Two upright guide shafts, 12 mm in diameter with M6 threads in their ends, stand 160 mm apart and guide the crosshead of a syringe pump. This part joins their tops, carries the home switch (M8 x 1, 20 mm long) and stops the crosshead if the switch fails. With zero at the shaft ends and midway between them, the crosshead's top face reaches -15.8 mm at the end of its stroke; it must be caught within 0.9 mm after that, before it hits the switch, whose face stands 1.5 mm past the end of the stroke. Flanges of the guide bushes, 27 mm wide, ride on the crosshead around the shafts. A roof lies 14 mm above the shaft ends. The motor can drive the crosshead upwards with 1,400 N. 150 a year.

The part is a beam loaded upwards near its ends. I cut it from 4.76 mm aluminium plate, 184 x 28 mm; with 5 mm screw heads on top it stays 4 mm below the roof.

Two 6.6 mm holes fit the shafts. The stops are M5 x 20 screws through tapped holes 62 mm from the middle, as close to the shafts as the bush flanges allow. They reach 15.2 mm below the plate and catch the crosshead 0.6 mm past its stroke. The short 18 mm lever is what keeps so thin a plate from yielding, though not from bowing too far: 700 N on each side gives 12.6 N m, or 167 MPa at the switch's hole, against a yield of about 270 MPa.

The switch screws into its own M8 x 1 hole, 45 mm from the middle, so its height can be set by turning. In a stall the plate bows upwards and takes the switch with it, away from the crosshead. Reckoned with its ends free to tilt, 1,400 N lifts the stops by 0.9 mm, so the crosshead can come to rest 1.5 mm past its stroke, 0.6 mm over the limit. The switch, which the limit guards, rises 1.5 mm and still clears the crosshead by 1.5 mm. To keep the limit, the plate must be zinc-plated mild steel, still 4.76 mm thick but 40 mm wide. The stops then rise 0.9 x 69/210 x 28/40 = 0.2 mm, and the crosshead rests 0.8 mm past its stroke; the stress falls to 104 MPa, against a yield of 235 MPa.

The part in CadQuery (millimetres):

```python
"""Pump tie: z = 0 on the shaft ends, x = 0 midway between the shafts, which stand at y = 403."""

import cadquery as cq

CLEAR = {3: 3.4, 4: 4.5, 5: 5.5, 6: 6.6, 8: 9}
THIN_PLATE = 4.76


def pair(x, *ys):
    return [(side * x, y) for side in (-1, 1) for y in ys]


SYRINGE_ROWS = (358, 448)
PUMP_MID = sum(SYRINGE_ROWS) / 2
PUMP_GUIDES = pair(80, PUMP_MID)
TIE_STOPS = pair(62, PUMP_MID)
PUMP_SENSOR_AT = (45, PUMP_MID)


def drill(body, points, d):
    return body.cut(cq.Workplane("XY").pushPoints(points).circle(d / 2).extrude(THIN_PLATE))


tie = (
    cq.Workplane("XY")
    .center(0, PUMP_MID)
    .rect(2 * PUMP_GUIDES[1][0] + 24, 28)
    .extrude(THIN_PLATE)
    .edges("|Z")
    .fillet(8)
)
tie = drill(tie, PUMP_GUIDES, CLEAR[6])
tie = drill(tie, [PUMP_SENSOR_AT], 8)  # M8 x 1
tie = drill(tie, TIE_STOPS, 5)

result = tie
```
